Needed: the pinion for a servo's brushless motor, 18,200 rpm and 20 mN·m at stall.

Datum is its end nearest the motor. The plain steel shaft is 1.5 mm in diameter, ends at 2.0 mm and has a 0.15 chamfer. The pinion drives a steel wheel of 45 teeth, module 0.3, shift -0.4, at 8.25 mm centre distance, ratio 4.5:1, which lies between 0.8 and 1.8 mm. A fixed cover surrounds it with a 4.8 mm bore and a ceiling at 2.3 mm; the motor's nose is 1.2 mm below.

It must hold on the smooth shaft without slipping. It also has to go on square and with little force, since the motor is already complete when it is fitted. 10,000 a year.

Ten teeth of module 0.3 follow from the ratio and the centres. A shift of +0.4 removes nearly all the undercut; the tips are then 3.84 across, almost 0.5 clear of the cover. The tooth force is 20 / 1.5 = 13 N, low enough for brass, which cuts cleanly, runs well on steel and gives a little when it is pressed on.

It is 2.0 long, flush with the shaft's end, so the 1.0 mm wheel can rise by 0.2 and stay in full mesh.

The bore has two steps. The first 0.85 mm is 1.6 wide and slides over the shaft, which starts the pinion but doesn't set it square: 0.1 of play over 0.85 lets it lean by almost 7 degrees. A flat punch, held square to the shaft, has to do that, while a pin backs the shaft through the hole in the motor's rear. Only the last 1.15 is tight, at 1.48, and the shaft's chamfer leaves 1.0 of grip. That keeps the pressing force low. The wall at the guide is 0.44 under the tooth roots, but the press doesn't stretch it there. Whether the grip outlasts stall torque is to be tested.

CAD program (OpenSCAD, mm):

```openscad
// Motor pinion.

$fn = 96;
eps = 0.01;

PRESS = 0.02;
PRESSURE_ANGLE = 20;
BACKLASH = 0.015;
MODULE = 0.3;
TEETH = 10;
SHIFT = 0.4;
MOTOR_PINION_L = 2;
PINION_GUIDE_D = 1.6;  // starts the motor pinion on its shaft and keeps the pressing force low
PINION_GUIDE_L = 0.85;
MOTOR_SHAFT_D = 1.5;

pitch = MODULE * TEETH / 2;
base = pitch * cos(PRESSURE_ANGLE);
root = pitch + MODULE * (SHIFT - 1.25);
tip = MODULE * (TEETH + 2 + 2 * SHIFT) / 2;
thickness = MODULE * (PI / 2 + 2 * SHIFT * tan(PRESSURE_ANGLE)) - BACKLASH;
foot = max(base, root);

function polar(r, angle, x = 0, y = 0) = [x + r * cos(angle), y + r * sin(angle)];

// Point on the tooth's flank at radius r
function flank(r, side) =
    let (
        roll = acos(min(base / r, 1)),
        half = (thickness / (2 * pitch) + tan(PRESSURE_ANGLE) - tan(roll)) * 180 / PI
            - PRESSURE_ANGLE + roll
    )
    polar(r, side * half);

// Arc from a through b to c, without its end point c
function arc(a, b, c, n = 12) =
    let (
        u = b - a,
        v = c - a,
        centre = a + [v.y * (u * u) - u.y * (v * v), u.x * (v * v) - v.x * (u * u)] / (2 * cross(u, v)),
        p = a - centre,
        q = c - centre,
        start = atan2(p.y, p.x),
        sweep = atan2(cross(p, q), p * q)
    )
    [for (i = [0 : n - 1]) polar(norm(p), start + sweep * i / n, centre.x, centre.y)];

module tooth() {
    middle = 0.6 * foot + 0.4 * tip;
    polygon(concat(
        [flank(root - 0.1, -1)],
        arc(flank(foot, -1), flank(middle, -1), flank(tip, -1)),
        arc(flank(tip, -1), [tip, 0], flank(tip, 1)),
        arc(flank(tip, 1), flank(middle, 1), flank(foot, 1)),
        [flank(foot, 1), flank(root - 0.1, 1)]
    ));
}

// Involute teeth, the first one on +x.
module gear_outline() {
    circle(root);
    for (i = [0 : TEETH - 1])
        rotate(i * 360 / TEETH)
            tooth();
}

difference() {
    linear_extrude(MOTOR_PINION_L)
        gear_outline();
    translate([0, 0, -eps])
        cylinder(r = (MOTOR_SHAFT_D - PRESS) / 2, h = MOTOR_PINION_L + 2 * eps);
    translate([0, 0, -eps])
        cylinder(d = PINION_GUIDE_D, h = PINION_GUIDE_L + eps);
}
```
